A parallel gripper lifts flat plates, 60 mm wide and 6 mm thick, out of a rack, and each of its jaws needs a finger. The jaw's outer face is 50 mm wide and has two M4 threads 30 mm apart, 7 mm above its lower edge. The plate's middle lies 32 mm below that edge. With the jaws open, the jaw's face stands 40 mm from the plate's centre line and the next plate begins at 50 mm. Lengthwise the rack leaves a gap of 123 mm. A rubber pad, 74 x 9 x 2 mm, is glued to the finger's inner side, level with the plate. Each jaw presses with 70 N. The gripper works dry and indoors; 60 fingers are used a year.

Between the jaw's face and the next plate there are only 10 mm, so the finger is a flat blade. At 6 mm thick it leaves 4 mm to the neighbour when open.

The blade is 82 mm wide where it carries the 74 mm pad, which leaves about 20 mm at each end of the rack's gap. It narrows to the jaw's 50 mm above. The tip ends 5 mm below the plate's middle, just far enough to back the whole pad.

The weakest section lies at the two screws: 70 N x 39 mm = 2.7 N m on (50 - 9) x 6 mm gives 11 MPa. The tip bends by roughly 0.02 mm, so the pads stay parallel.

All of this is one outline in 6061-T6 plate, laser cut, drilled and coated black. Two 4.5 mm holes take the screws, and three 7 mm holes pierce the blade.

CAD program (CadQuery, mm):

```python
"""Finger. y runs up from the tip, z outward from the jaw's face; the plate's middle lies at y = 5 and the jaw's lower edge at y = 37."""

import cadquery as cq

CLEAR = {2.5: 2.9, 3: 3.4, 4: 4.5, 5: 5.5, 6: 6.6, 8: 9, 10: 11, 12: 13.5, 16: 17.5}


def both_sides(points):
    return [(side * x, y) for x, y in points for side in (-1, 1)]


JAW = (50, 14, 22)
FINGER, FINGER_T = (82, 52), 6
FINGER_SCREWS = both_sides([(15, 44)])


def make_finger():
    w, h = FINGER[0] / 2, FINGER[1]
    return (
        cq.Workplane("XY")
        .polyline([(-w, 0), (w, 0), (w, 37), (JAW[0] / 2, 37), (JAW[0] / 2, h), (-JAW[0] / 2, h), (-JAW[0] / 2, 37), (-w, 37)])
        .close()
        .extrude(FINGER_T)
        .edges("|Z exc (<X or >X)")
        .fillet(2)
        .edges("|Z and (<X or >X)")
        .fillet(4)
        .faces(">Z")
        .workplane(origin=(0, 0, 0))
        .pushPoints(FINGER_SCREWS)
        .hole(CLEAR[4])
        .pushPoints([(-32, 14), (-16, 14), (32, 14)])
        .hole(7)
    )


result = make_finger()
```
